We need a holder for the photoelectric sensor that watches plates pass on a conveyor. The sensor is an M18 x 1 barrel, 62 mm long and about 30 g. Two nuts, 24 mm across flats and 5 mm thick, clamp it.

Take the middle of the slot in the conveyor rail's outer face as the datum. The rail's top is 10 mm above it. The sensor's axis is horizontal, square to the rail and 24 mm above the datum, and its front end passes over the rail. The slot takes M4 nuts 9 mm long, and their screws reach 5 mm past a 3 mm thickness. Two M5 end screws also have their heads in the slot, 8.5 mm across, 18 mm upstream and 72 mm downstream of the sensor's axis. The nuts can't pass them.

Fitters must be able to shift the sensor along the belt when they set the stopping point. It must not turn if its cable is tugged. Thirty a year.

The sensor looks square to the rail's face, so a flat plate against that face is enough, with no bend. It is laser-cut from 3 mm 5052 and tumbled.

The plate is 28 mm wide, just over the 27.7 mm across the sensor nut's corners, and 48 mm high. It starts at the rail's lower edge, so it bears on the rail's full 20 mm height. The sensor's hole is 18.5 mm, 24 mm above the slot.

Two 4.5 mm holes, 14 mm apart, take the M4 screws. Two screws keep the plate from turning under a tug, and at this pitch the 9 mm slot nuts lie side by side with 5 mm between them. Loosened, the plate slides along the slot for setting, 2.2 mm upstream and 56 mm downstream, until a nut meets an end screw's head.

CAD program (CadQuery, mm):

```python
"""Station plate, drawn lying flat: y points up on the machine, and the origin is at the slot's middle."""

import cadquery as cq

CLEAR = {2: 2.4, 3: 3.4, 4: 4.5, 5: 5.5, 6: 6.6}
BOARD_T = 9
PROFILE = 20
HALF = PROFILE / 2
LEG_L = 100
RAIL_Z = BOARD_T + LEG_L + HALF
PLATE_R = 2
SENSOR_HOLE = 18.5
TAB_W = 28
STATION_Z = 143
STATION_T = 3
STATION_HOLES = (-7, 7)

plate = (
    cq.Workplane("XY", origin=(0, -HALF, 0))
    .box(TAB_W, STATION_Z - RAIL_Z + HALF + TAB_W / 2, STATION_T, centered=(True, False, False))
    .edges("|Z")
    .fillet(PLATE_R)
    .faces(">Z")
    .workplane(origin=(0, 0, 0))
    .pushPoints([(0, STATION_Z - RAIL_Z)])
    .hole(SENSOR_HOLE)
    .pushPoints([(x, 0) for x in STATION_HOLES])
    .hole(CLEAR[4])
)

result = plate
```
